Each of two arm carriages in a wafer coater is pulled by an endless HTD 3M belt, 9 mm wide, and this part fixes the belt to the carriage without slip. The belt lies with its smooth back on the carriage's flat top and its teeth upward: the web is 1.18 mm thick, and the tooth tips stand 2.33 mm above the carriage. Two M3 threads flank the belt, 8.5 mm either side of its middle, on a tongue 19.5 mm wide along the belt; the returning run passes 18 mm above the carriage. A stalled motor pulls with 43 N in either direction, the air is clean and at 20 to 25 °C, and 400 pieces are needed a year.

Friction alone would let the belt creep and shift the arm's zero, so the clamp holds it by its teeth. Seven cross slots at 3 mm pitch, the last cut by the clamp's end, share the pull: 43 N over six full teeth is about 7 N each.

The depths are set so that the web is gripped and the teeth are not crushed. The groove for the web is 1.1 mm deep against 1.18 mm of belt, which squeezes it by 0.08 mm when the clamp seats on the carriage. The slots are 2.4 mm deep and leave the tips just free. They are 2 mm wide with corners of 0.75 mm, which a 1.5 mm cutter can make.

The block measures 20 × 24 × 6 mm. That leaves 3.6 mm of metal over the slots, and with its M3 heads it stands 9 mm high, half the way to the returning belt. Milled aluminium holds these small steps.

The part in build123d (millimetres):

```python
"""Belt clamp."""

from build123d import *

UP = (0, 0, 1)
RIGHT = (1, 0, 0)
BACK = (0, 1, 0)
CUT = Mode.SUBTRACT
STANDING = (Align.CENTER, Align.CENTER, Align.MIN)


def grid(xs, ys, zs):
    """Every point that the three coordinates, or lists of coordinates, give."""
    xs, ys, zs = (v if isinstance(v, (tuple, list)) else (v,) for v in (xs, ys, zs))
    return [(x, y, z) for x in xs for y in ys for z in zs]


def pair(half, centre=0):
    return (centre - half, centre + half)


def row(count, pitch, centre=0):
    return [centre + (k - (count - 1) / 2) * pitch for k in range(count)]


CLEAR = {2: 2.2, 3: 3.4, 4: 4.5, 5: 5.5, 6: 6.6}
BELT_PITCH = 3
BELT_W = 9
CLAMP_W = 20
CLAMP_H = 6
CLAMP_SCREW = 8.5
CLAMP_GROOVE = 1.1
CLAMP_TEETH, CLAMP_TOOTH_W, CLAMP_TOOTH_R, CLAMP_TOOTH_Z = row(7, BELT_PITCH, -1), 2, 0.75, 2.4


def facing(point, way):
    """The place at a point whose z axis looks along way."""
    return Plane(origin=point, z_dir=way).location


def block(x, y, z, mode=Mode.ADD):
    with Locations((min(x), min(y), min(z))):
        Box(*(abs(b - a) for a, b in (x, y, z)), align=Align.MIN, mode=mode)


def bosses(d, points, way, length, mode=Mode.ADD):
    with Locations(*[facing(p, way) for p in points]):
        Cylinder(d / 2, length, align=STANDING, mode=mode)


def holes(d, points, way, depth):
    bosses(d, points, way, depth, CUT)


def across(axis, at):
    """The sketch plane across an axis, and the axis. Sketch coordinates are y, z across X; x, z across Y; x, y across Z."""
    return {"X": (Plane.YZ.offset(at), RIGHT), "Y": (Plane.XZ.offset(-at), BACK), "Z": (Plane.XY.offset(at), UP)}[axis]


def outline(plane, corners):
    """A sketch through corners (u, v) or (u, v, radius)."""
    with BuildSketch(plane) as sketch:
        Polygon(*[c[:2] for c in corners], align=None)
        for u, v, radius in [c for c in corners if len(c) == 3]:
            fillet(sketch.vertices().sort_by_distance((u, v, 0))[0], radius)
    return sketch.sketch


def prism(axis, corners, span, mode=Mode.ADD):
    plane, way = across(axis, min(span))
    extrude(outline(plane, corners), amount=abs(span[1] - span[0]), dir=way, mode=mode)


def slab(axis, u, v, radius, span, mode=Mode.ADD):
    """A rectangle with round corners, extruded."""
    prism(axis, [(u[0], v[0], radius), (u[1], v[0], radius), (u[1], v[1], radius), (u[0], v[1], radius)], span, mode)


with BuildPart() as clamp:
    block(pair(CLAMP_W / 2), pair(12), (0, CLAMP_H))
    block(pair(CLAMP_W / 2), pair(BELT_W / 2 + 1.2), (0, CLAMP_GROOVE), CUT)
    for x in CLAMP_TEETH:
        slab("Z", pair(CLAMP_TOOTH_W / 2, x), pair(BELT_W / 2 + CLAMP_TOOTH_R), CLAMP_TOOTH_R, (0, CLAMP_TOOTH_Z), CUT)  # take the belt's teeth
    holes(CLEAR[3], grid(0, pair(CLAMP_SCREW), 0), UP, CLAMP_H)

result = clamp.part
```
